- Carries a desktop robot arm of about 8 kg on a bench. 60 a year.
- Datum: the arm's turning axis, x across, y to the rear, in mm.
- Ring bearing, 200 across, on 5.5 mm spacers: four M4 screws from above on radius 93.5, at 45° to the axes.
- Drive motor's bracket: M4 at (-10, 134.5), (-70.9, 114.7), (-13.8, 145.9), (-74.6, 126.1).
- Harness clamp: M4 at (±24, 52). Connector cover: M4 at (8.5, 114), (76.5, 114).
- Circuit board: M3 at (9 and 76, 129.5 and 150.5).
- Two spare M4 threads at (-128, 126), (-128, 156).
- Four rubber feet, 28 across and 11 high, each on an M4 screw.
- Screws under the turning part, on radii 68.5 and 78, must be reached from below with a hex key.
- For full load, screws through the bench hold it against 10 N m of tipping.
- Room on the bench: 330 x 330. Indoor use, handled by students.

The plate is mostly a pattern of threads, so I cut it from flat 6061-T6 by laser, then drill and tap it in a jig. At 6.35 mm thick, an M4 thread has 1.6 diameters of length and no nuts are needed underneath.

It measures 295 x 289 mm with 18 mm corners, inside the bench limit. It runs from 117 mm in front of the axis to 172 mm behind, because bracket and board stand at the rear. The feet sit 29 mm in from the edges.

Four M5 threads at (±75, ±55) take the bench screws. Against 10 N m, each of the two on the pulling side carries 10 / (2 x 0.11) = 45 N.

One 18 mm hole, 74 mm in front of the axis, spans radii 65 to 83. The arm is turned until the wanted screw stands over it, so one hole serves them all. Black powder coating covers the plate, with the threads masked. Students will lift the arm by the plate's edges, which laser cutting leaves sharp: a 0.5 mm chamfer breaks them all round, top and bottom, before coating.

The model, in CadQuery:

```python
"""Base plate."""

import math
import cadquery as cq


def pair(u, v):
    return [(-u, v), (u, v)]


def polar(r, *angles):
    return [(r * math.cos(math.radians(a)), r * math.sin(math.radians(a))) for a in angles]


DIAGONALS = (45, 135, 225, 315)
FOOT_H = 11
FOOT_INSET = 29
PLATE_W, PLATE_FRONT, PLATE_BACK, PLATE_T, PLATE_CORNER = 295, -117, 172, 6.35, 18
PLATE_EDGE = 0.5  # chamfer round the outline, for the hands that lift the arm; cut before coating
FEET = pair(PLATE_W / 2 - FOOT_INSET, PLATE_FRONT + FOOT_INSET) + pair(PLATE_W / 2 - FOOT_INSET, PLATE_BACK - FOOT_INSET)
KEY_HOLE, KEY_HOLE_D = (0, -74), 18  # the arm is turned until a screw on radius 68.5 or 78 stands over it
BENCH_HOLES = pair(75, -55) + pair(75, 55)  # M5, under the ring bearing, for screws from below
SPARE_HOLES = [(-128, 126), (-128, 156)]
RING_OUTER_SCREWS = polar(93.5, *DIAGONALS)
DRIVE_ANGLE = 108
BRACKET_SCREWS = [(x, y) for x in (131, 143) for y in (-32, 32)]
BRIDGE_Y = 52
BRIDGE_SCREWS = pair(24, BRIDGE_Y)
BOARD_AT = (42.5, 147)
BOARD_HOLES = pair(33.5, -17.5) + pair(33.5, 3.5)
COVER_SCREWS = [(BOARD_AT[0] + x, y) for x, y in pair(34, 114)]


def turned_by(points, angle):
    c, s = math.cos(math.radians(angle)), math.sin(math.radians(angle))
    return [(x * c - y * s, x * s + y * c) for x, y in points]


PLATE_M4 = FEET + SPARE_HOLES + RING_OUTER_SCREWS + turned_by(BRACKET_SCREWS, DRIVE_ANGLE) + BRIDGE_SCREWS + COVER_SCREWS
PLATE_M3 = [(BOARD_AT[0] + x, BOARD_AT[1] + y) for x, y in BOARD_HOLES]

plate = (
    cq.Workplane("XY", origin=(0, (PLATE_FRONT + PLATE_BACK) / 2, FOOT_H))
    .rect(PLATE_W, PLATE_BACK - PLATE_FRONT)
    .extrude(PLATE_T)
    .edges("|Z")
    .fillet(PLATE_CORNER)
    .faces("|Z")  # underside and top
    .edges()
    .chamfer(PLATE_EDGE)
)

result = (
    plate.faces(">Z")
    .workplane(origin=(0, 0, 0))
    .pushPoints(BENCH_HOLES)
    .hole(5)
    .pushPoints(PLATE_M4)
    .hole(4)
    .pushPoints(PLATE_M3)
    .hole(3)
    .pushPoints([KEY_HOLE])
    .hole(KEY_HOLE_D)
)
```
